A computer box on a field robot sits under a fixed steel roof, so its lid can't be unscrewed or lifted off from above. The box is 144 × 118 mm outside with 5 mm corner radii and 2.5 mm walls. Taking the centre of its rim as datum and y to the rear, screws for plastic, 2.9 × 9.5 mm, come in through both side walls at y ±15, 4 mm below the rim. On its way out, the lid's top may rise no more than 11 mm above the rim; the lid then moves forward 28 mm and leaves sideways. The computer gives off 7 W and lies under x −14, y −7, with a board 56 mm wide and 85 mm long. The roof keeps falling rain off. One is needed a year.

The way out sets the lid's depth. A 2.5 mm plate leaves 8.5 mm of lift, so whatever reaches into the box must be shorter than that. Four lugs, 8 mm cubes, hang down inside the side walls with 0.2 mm of play. Each has a 2.3 mm pilot hole, 4 mm down, for the screw from the side. They also centre the lid across the box.

Seven slots, 50 × 3 mm at 8 mm pitch, lie right over the computer and open about 1,040 mm² for its warm air. Slots in the top are acceptable because the roof takes the rain. The outline matches the box, radius included, so no edge catches a sleeve.

It is printed in PETG with its outer face on the bed. The lugs then grow upward, and nothing needs support.

CAD program (CadQuery, mm):

```python
"""Computer lid."""

import cadquery as cq

SIDES = (-1, 1)
PILOT = {2: 1.6, 2.2: 1.8, 2.9: 2.3}  # for tapping screws in plastic
WALL = 2.5
COMPUTER_BOX, COMPUTER_R, LID_T = (144, 118, 66), 5, 2.5
LID_SCREW_YS, LID_SCREW_DROP, LID_LUG, LID_PLAY = (-15, 15), 4, 8, 0.2  # screwed from the sides, so that it comes off under the canopy
PI_AT = (-14, -7)

half = COMPUTER_BOX[0] / 2 - WALL - LID_PLAY

lid = cq.Workplane("XY").rect(*COMPUTER_BOX[:2]).extrude(LID_T).edges("|Z").fillet(COMPUTER_R)

vents = cq.Workplane("XY").center(*PI_AT).rarray(8, 1, 7, 1).slot2D(50, 3, 90).extrude(LID_T)

lugs = (
    cq.Workplane("XY")
    .pushPoints([(s * (half - LID_LUG / 2), y) for y in LID_SCREW_YS for s in SIDES])
    .rect(LID_LUG, LID_LUG)
    .extrude(-2 * LID_SCREW_DROP)
)

bores = (
    cq.Workplane("YZ")
    .pushPoints([(y, -LID_SCREW_DROP) for y in LID_SCREW_YS])
    .circle(PILOT[2.9] / 2)
    .extrude(half, both=True)
)

result = lid.cut(vents).union(lugs).cut(bores)
```
